Inside a servomotor, loose power leads pass close to a spinning brake armature. We need a barrier between them, 6,000 a year.

Take the front face of the brake's body as datum and count forward. The body is 126 mm across, stands still, and has at least 8 mm of plain rim behind the datum to hold on to; a bead of elastic adhesive is allowed. The armature is 121 mm across, lies from 0.3 to 6.3 mm and turns at 3,000 rpm. The winding's end face is at 12 mm and spans 118 to 161 mm diameter, including edges rounded by 7 mm. It may not be pressed on, and reaches 140 °C.

Phase leads 3 mm thick run just outside and need the space, so stay within 134 mm diameter. The brake's own two leads, 1.4 mm thick, leave its rim 14 mm behind the datum and run outside too. The barrier should insulate, and leave no gap that any of these leads can slip through.

At 140 °C next to live leads the guard has to insulate and keep its shape, so it is moulded in PPS with 40 % glass.

It is a plain ring 18.5 mm long. Its rear 8 mm fit over the brake's rim with 0.2 mm on the diameter at the tight end, enough for a film of adhesive. An inner step then stops against the brake's front face, so its position needs no measuring.

The front ends 10.5 mm ahead of the datum. That leaves 1.5 mm to the plane of the winding's end face and about 1.8 mm to its rounded inner edge, less than the thickness of a 3 mm lead.

Bare, the brake's leads would get past it: at 1.4 mm they slip through with 0.4 mm to spare and reach the armature. The designer of the motor's wiring is therefore asked to put both into one PTFE tube, 3 mm inside and 4 mm outside, from the brake's rim to the power connector. Even pinched flat on a lead, the tube is 2.4 mm thick, 0.6 mm more than the gap, and stays out. The guard's front end counts on this tube.

The bore over the armature is 124 mm at its narrowest, 1.5 mm clear all round. The outside is 130 mm, with walls of about 1.8 mm at the seat and 2.8 mm ahead of it. Seat, bore and outside have 0.7° of draft, and the front outer edge is rounded by 1 mm where leads could touch it.

The part in CadQuery (millimetres):

```python
"""Lead guard. Its z points to the motor's front; z = 0 is its rear end, 8 mm behind the brake's front face."""

import math
import cadquery as cq

FRONT_L = 36
JACKET_L = 105
REAR_L = 71
JACKET_AT = FRONT_L
REAR_AT = JACKET_AT + JACKET_L
LEAD_IN = 0.5
SHEET = 0.5
SHEETS = 192
STACK_L = SHEET * SHEETS
STACK_AT = JACKET_AT + (JACKET_L - STACK_L) / 2
CUFF = 3
COIL_END_L = 18
COIL_END_AT = STACK_AT + STACK_L + CUFF + COIL_END_L
BRAKE_D = 126
BRAKE_L = 36
BRAKE_SEAT_Z = REAR_L - 6.5
BRAKE_AT = REAR_AT + BRAKE_SEAT_Z - BRAKE_L
ARMATURE_D = 121
GUARD_BORE = ARMATURE_D + 3
GUARD_SEAT = (BRAKE_D + 0.2, 8)  # diameter, length
GUARD_D = 130
GUARD_AT = BRAKE_AT + GUARD_SEAT[1]
GUARD_L = GUARD_AT - COIL_END_AT - 1.5
GUARD_DRAFT = 0.7


def tan(degrees):
    return math.tan(math.radians(degrees))


(seat, seat_l), slope = GUARD_SEAT, 2 * tan(GUARD_DRAFT)
mouth = seat + slope * seat_l
guard = (
    cq.Workplane("XZ")
    .moveTo((mouth + LEAD_IN) / 2, 0)
    .lineTo(GUARD_D / 2, 0)
    .lineTo((GUARD_D - slope * GUARD_L) / 2, GUARD_L)
    .lineTo(GUARD_BORE / 2, GUARD_L)
    .lineTo((GUARD_BORE + slope * (GUARD_L - seat_l)) / 2, seat_l)
    .lineTo(seat / 2, seat_l)
    .lineTo(mouth / 2, LEAD_IN)
    .close()
    .revolve(360, (0, 0, 0), (0, 1, 0))
    .faces(">Z")
    .edges(cq.selectors.RadiusNthSelector(-1))
    .fillet(1)
)

result = guard
```
